The power electronics of a tracked farm carrier lie in a steel hull and are serviced through an opening in its flat roof. This part keeps rain, mud and hose water out (IP55) between the roof and a flat 3 mm cover, 384 x 298 mm with 11 mm corner radii. Measured from the centre, the opening is 340 x 254 mm with 10 mm corners. Twelve M6 studs stand at x = 0, ±90.5 and ±181 on both lines y = ±138, and at x = ±181 on y = 0. Each stud carries a steel ring, 12 mm across and 2 mm high, on which the cover comes to rest when its nut is tightened. The cover is taken off for service and refitted. 120 are needed a year.

The rings fix the closed gap at 2 mm, so the seal has to be thicker than that and soft enough for a 3 mm cover to press down between studs. I choose closed-cell EPDM foam, 3 mm thick. It is squeezed by a third, takes up no water and springs back when the cover comes off.

It is one closed frame, 22 mm wide, that follows the cover outside and the opening inside, so there is no joint to leak. The twelve holes are 12.5 mm, to drop over the 12 mm rings. That leaves 4.75 mm of foam on each side of a hole, so the seal runs unbroken past every stud. Laser cutting from sheet needs no die, which suits 120 a year.

The model, in OpenSCAD:

```openscad
// Hull cover gasket.

$fn = 96;

FOAM_T = 3;
SPACER_HOLE = 12.5;
ACCESS_LAP = 22;
HULL_ACCESS = [340, 254, 5, 3];  // width, height, studs along, studs across

eps = 0.01;

// Evenly round an opening, in the middle of the cover's lap.
module access_studs(access) {
    w = access[0];
    h = access[1];
    along = access[2];
    across = access[3];
    for (i = [0 : along - 1], j = [0 : across - 1])
        if (i == 0 || i == along - 1 || j == 0 || j == across - 1)
            translate([(w + ACCESS_LAP) * (i / (along - 1) - 0.5),
                       (h + ACCESS_LAP) * (j / (across - 1) - 0.5)])
                children();
}

module rounded_rectangle(w, h, r) {
    offset(r = r)
        square([w - 2 * r, h - 2 * r], center = true);
}

module sheet(access, t, hole) {
    difference() {
        linear_extrude(height = t)
            rounded_rectangle(access[0] + 2 * ACCESS_LAP, access[1] + 2 * ACCESS_LAP, ACCESS_LAP / 2);
        translate([0, 0, -eps])
            linear_extrude(height = t + 2 * eps) {
                rounded_rectangle(access[0], access[1], 10);
                access_studs(access)
                    circle(d = hole);
            }
    }
}

sheet(HULL_ACCESS, FOAM_T, SPACER_HOLE);
```
